Three equal supports hold the sheet hood of a robot's carriage, one on the near side and two on the far side. They stand on a flat aluminium plate, 16 mm thick. The hood's walls stand upright with their inner faces 40.5 mm outside the plate's edge on the near side and 8.5 mm on the far side; the fixing holes in those walls lie 6 mm above the plate's top. Someone leaning on the hood may load a single support with 100 N, up or down, at the wall. The hood comes off for service, so its screws are undone often. That makes 600 supports a year.

One length has to suit both sides, so the near side with its 40.5 mm overhang sets it. I saw 20 x 12 mm flat bar of 6061 to 125 mm; only drilling and tapping remain.

Two 5.5 mm holes stand 55 and 115 mm from the wall. On the near side the first is then 14.5 mm inside the plate's edge. An upward push of 100 N presses the bar's inner end onto the plate and loads that screw with 100 x 125 / 70 = 179 N. Bending at the first hole is 5500 N mm over 348 mm³, or 16 MPa.

The bar's thickness of 12 mm puts the middle of its end 6 mm above the plate, in line with the hood's holes. An M5 thread, 12 mm deep, gives the hood's screw more than two diameters of hold, which suits repeated removal.

The sawn blank alone could be screwed neither to the plate nor to the hood, so the model below has all three holes. The two 5.5 mm holes go through the 12 mm thickness on the bar's centre line, 55 and 115 mm from the wall's end. The M5 thread is in the middle of that end, 12 mm deep in a 4.2 mm hole drilled 14 mm deep.

The model, in CadQuery:

```python
"""Hood bar."""

import cadquery as cq

HOOD_BAR_L, HOOD_BAR_W, HOOD_BAR_T = 125, 20, 12


def make_hood_bar():
    return (
        cq.Workplane("XY")
        .box(HOOD_BAR_L, HOOD_BAR_W, HOOD_BAR_T, centered=(False, True, False))
        # for the M5 screws into the plate; x counts from the wall's end
        .cut(
            cq.Workplane("XY")
            .pushPoints([(x, 0) for x in (55, 115)])
            .circle(5.5 / 2)
            .extrude(HOOD_BAR_T)
        )
        # M5 thread for the hood's screw, at its major diameter
        .cut(cq.Workplane("YZ", origin=(0, 0, HOOD_BAR_T / 2)).circle(5 / 2).extrude(12))
        # its tap drill runs on to 14
        .cut(cq.Workplane("YZ", origin=(12, 0, HOOD_BAR_T / 2)).circle(4.2 / 2).extrude(2))
    )


result = make_hood_bar()
```
